- The long middle of a drive shaft that turns a robot's gripper.
- Both ends slip over steel plugs, 12.9 mm across and 12 mm long, and meet the shoulders behind them. The upper plug is case-hardening steel 16MnCr5, the lower one stainless 304. The shoulders are 15 mm across and face each other 322 mm apart.
- Torque up to 7.7 N m, reversing; speed up to 1,880 rpm.
- The shaft is held by a bearing above and a universal joint below, 378 mm apart.
- It rides on moving rods, so weight counts. It also bends slightly as they sag.
- Hosed down daily, with no cover.
- 300 a year.

Low weight and open exposure to water point to a thin stainless tube. I use 304, 15 mm outside with a 1 mm wall: it fits the plugs with 0.1 mm of play and lies flush with the shoulders, for a plain butt weld all round. The wire is 309L, because the upper plug isn't stainless.

Torsion at 7.7 N m is 7,700 / 289 = 27 MPa. The tube weighs 0.11 kg; a solid 15 mm bar would weigh 0.45 kg. Its first bending speed over 378 mm is about 16,000 rpm, far above 1,880. A wider tube would gain nothing there, and would see more stress for the same bend.

Nothing needs machining along its length, so the part is stock tube sawn to 322 mm with square ends. Straightness is set after welding.

CAD program (build123d, mm):

```python
"""Shaft tube. Z runs down the shaft, and the tube's upper end lies at z = 325."""

from build123d import *

ROD_LENGTH = 690
PIVOT_BLOCK_END = 322
SHAFT_TUBE_D, SHAFT_TUBE_WALL = 15, 1
SHAFT_JOURNAL, SHAFT_LAND = 13, 30  # from the lower end's tip
YOKE_LENGTH = 26
SHAFT_TIP = ROD_LENGTH - YOKE_LENGTH + SHAFT_JOURNAL
SHAFT_TUBE_Z = (PIVOT_BLOCK_END + 3, SHAFT_TIP - SHAFT_LAND)  # the upper weld stays 3 mm clear of the seal under the upper bearing


def level(z):
    return Plane.XY.offset(z)


with BuildPart() as tube:
    with BuildSketch(level(SHAFT_TUBE_Z[0])):
        Circle(SHAFT_TUBE_D / 2)
        Circle(SHAFT_TUBE_D / 2 - SHAFT_TUBE_WALL, mode=Mode.SUBTRACT)
    extrude(amount=SHAFT_TUBE_Z[1] - SHAFT_TUBE_Z[0])

result = tube.part
```
